A ball screw runs along the back of a beam, and its free end needs a support. Take the screw's axis as datum, with x along it, starting at the face that looks toward the motor.

The beam's rear face is 23 mm in front of the axis. It has two 6 mm slots, 10 mm above and 10 mm below axis height, with M4 nuts that take 5 mm of screw. The beam ends at x 11. The screw carries a 4 x 9 x 4 bearing, tight on its journal, which must be free to move endwise by about half a millimetre as things warm up. If the carriage overruns, its nut strikes this support with 49 N.

An air hose also needs a holding point: an M3 stud, parallel to the screw, 24 mm behind the axis. The fitter sets the support along the beam at assembly. 20 a year.

The support is a plain block, 8 mm thick and 30 mm high, milled from 6061 plate in two set-ups. Thickness is limited by the beam's end at 11 mm.

The bearing sits in a 9.01 mm seat, 4.5 mm deep. The outer ring slides there with 0.5 mm of float, and a lip with a 7 mm hole stops it from leaving.

Two M4 screws, 35 long, pass right through the block from behind: 30 mm of block and 5 mm of nut. Drilled in a jig, their holes clear the bearing seat by 3.2 mm, and the slots let the block slide into place. An overrun tips the block with 49 x 23 = 1130 N mm. With the screws 4 mm from the edge, that is about 140 N each.

A tail 8 mm wide reaches back to carry the M3 thread for the hose stud, so no extra bracket is needed.

CAD program (FreeCAD, mm):

```python
"""X end block."""

import FreeCAD as App
import Part
from FreeCAD import Vector

RIGHT = Vector(1, 0, 0)
LEFT = Vector(-1, 0, 0)
BACK = Vector(0, 1, 0)
CLEARANCE = {2: 2.4, 2.5: 2.9, 3: 3.4, 4: 4.5, 5: 5.5}
LEAD_IN = 0.3


def clear(m, at, way, depth):
    return at, way, CLEARANCE[m], depth


def row(count, pitch, middle=0):
    return [middle + pitch * (k - (count - 1) / 2) for k in range(count)]


GRID = 20  # slotted profile, series 5: 6 slot, 4.2 core
BEARING_D = 9
BEARING_W = 4
SLIDING_SEAT = BEARING_D + 0.01
BEARING_FLOAT = 0.5  # between the X screw's far bearing and its lip
LIP_D = 7
FAR_SEAT_L = BEARING_W + BEARING_FLOAT
X_SCREW_OUT = 23
X_END_T, X_END_H, X_END_W = 8, 30, 30
TAIL_W = 8
TAIL_SCREW = 24
TAIL_R = 2
X_END_FACE = X_END_H - X_SCREW_OUT
X_END_HALF = [(X_END_W / 2, -X_SCREW_OUT, 1), (X_END_W / 2, X_END_FACE, 1), (TAIL_W / 2, X_END_FACE, TAIL_R), (TAIL_W / 2, TAIL_SCREW + TAIL_W / 2, 1)]
TAIL_THREAD = ([Vector(0, TAIL_SCREW, 0)], LEFT, 3, X_END_T)
X_END_LIP = ([Vector(FAR_SEAT_L, 0, 0)], LEFT, LIP_D, X_END_T - FAR_SEAT_L)
X_END_HOLES = clear(4, [Vector(X_END_T / 2, X_END_FACE, z) for z in row(2, GRID)], BACK, X_END_H)


def drill(piece, *patterns):
    """Cuts patterns of holes in the piece."""
    for mouths, way, d, depth in patterns:
        for at in mouths:
            piece = piece.cut(Part.makeCylinder(d / 2, depth, at, way * -1))
    return piece


def seat(piece, at, way, d, depth):
    """Cuts a round seat with its lead-in."""
    piece = piece.cut(Part.makeCylinder(d / 2, depth, at, way * -1))
    return piece.cut(Part.makeCone(d / 2 + LEAD_IN, d / 2, LEAD_IN, at, way * -1))


def prism(points, thickness):
    """A plate with its outline through points (z, y); a third number rounds that corner."""
    corners = [Vector(0, y, z) for z, y, radius in points]
    plate = Part.Face(Part.makePolygon(corners + corners[:1])).extrude(RIGHT * thickness)
    for size in sorted({radius for z, y, radius in points}):
        middles = [Vector(thickness / 2, y, z) for z, y, radius in points if radius == size]
        edges = [e for e in plate.Edges if any(e.CenterOfMass.distanceToPoint(m) < 1e-4 for m in middles)]
        plate = plate.makeFillet(size, edges)
    return plate


def mirrored(half):
    """A half outline, and its image across the second axis."""
    return half + [(-x, *rest) for x, *rest in reversed(half)]


block = prism(mirrored(X_END_HALF), X_END_T)
block = seat(block, Vector(0, 0, 0), LEFT, SLIDING_SEAT, FAR_SEAT_L)
block = drill(block, X_END_LIP, X_END_HOLES, TAIL_THREAD)

result = block.removeSplitter()
Part.show(result)
```
